Nine push switches behind a chiller's sloping front need a flexible cover that shows where to press, keeps wet fingers off the electronics and wipes clean, 2,500 times a year. It is bonded to the floor of a recess 0.8 mm deep, and with x from the panel's middle and y up the slope from its foot, it has the room from x −65 to 97 and y 54 to 141 mm. The switches stand behind 10 mm holes at y 79 (x −20, −5, 10, 35.5, 50.5 and 65.5) and y 128.5 (x −48.5, 65.5 and 85), with their tips 0.3 mm above the recess floor and a stroke of 0.25 mm; a display pane of 122.8 x 29.8 mm centred at x 18, y 104.5 and a 2.95 mm light pipe at x 77, y 133.5 must pass through.

The cover must give way by a fraction of a millimetre at nine places and lie flat everywhere else. I form it hot from 0.3 mm polycarbonate film, which is thin enough to flex and keeps a pressed shape, and then trim it on a router.

Each key is a raised pad, 11 mm square at its foot and 10 mm on top, with walls at 45° and rounded corners that the film can follow. The pads rise 0.5 mm. Their tops are then 0.3 + 0.5 = 0.8 mm above the recess floor, level with the panel's face, and can be felt without standing proud.

Under each pad the film lies 0.5 mm above the floor, so it clears the switch by 0.2 mm and doesn't hold it down. With the stroke of 0.25 mm, a press needs 0.45 mm, which the pad's height allows.

The sheet is 153 x 82 mm. Its 123 x 30 mm opening leaves 0.1 mm round the display pane, and a 3 mm hole admits the light pipe.

The part in FreeCAD (millimetres):

```python
"""Keypad."""

import FreeCAD as App
import Part
from FreeCAD import Vector

KEY_FILM = 0.3
EMBOSS = 0.5
KEYPAD = (-58, 57, 95, 139)
WINDOW = (-43.5, 89.5, 79.5, 119.5)
KEY, FILM_R, WINDOW_R, LOCK_D = 10, 2.5, 1, 3
KEYS = [*[(x + 15 * k, 79) for x in (-20, 35.5) for k in range(3)], *[(x, 128.5) for x in (-48.5, 65.5, 85)]]
LOCK_LAMP = (77, 133.5)


def field(box, radius, grow=0, z=0):
    left, bottom, right, top = box
    corners = [
        (left + radius, bottom + radius, 180),
        (right - radius, bottom + radius, 270),
        (right - radius, top - radius, 0),
        (left + radius, top - radius, 90),
    ]
    arcs = [
        Part.makeCircle(radius + grow, Vector(x, y, z), Vector(0, 0, 1), start, start + 90)
        for x, y, start in corners
    ]
    edges = []
    for arc, following in zip(arcs, arcs[1:] + arcs[:1]):
        edges += [arc, Part.makeLine(arc.Vertexes[-1].Point, following.Vertexes[0].Point)]
    return Part.Wire(edges)


def key_pads(z=0):
    pads = []
    for x, y in KEYS:
        key = (x - KEY / 2, y - KEY / 2, x + KEY / 2, y + KEY / 2)
        pads.append(Part.makeLoft([field(key, 1, EMBOSS, z), field(key, 1, 0, z + EMBOSS)], True, True))
    return pads


film = Part.Face(field(KEYPAD, FILM_R)).extrude(Vector(0, 0, KEY_FILM))
window = Part.Face(field(WINDOW, WINDOW_R)).extrude(Vector(0, 0, KEY_FILM))
lock_lamp = Part.makeCylinder(LOCK_D / 2, KEY_FILM, Vector(*LOCK_LAMP, 0))
film = film.cut([window, lock_lamp])
film = film.fuse(key_pads(KEY_FILM)).removeSplitter()
film = film.cut(key_pads()).removeSplitter()

result = film
Part.show(result)
```
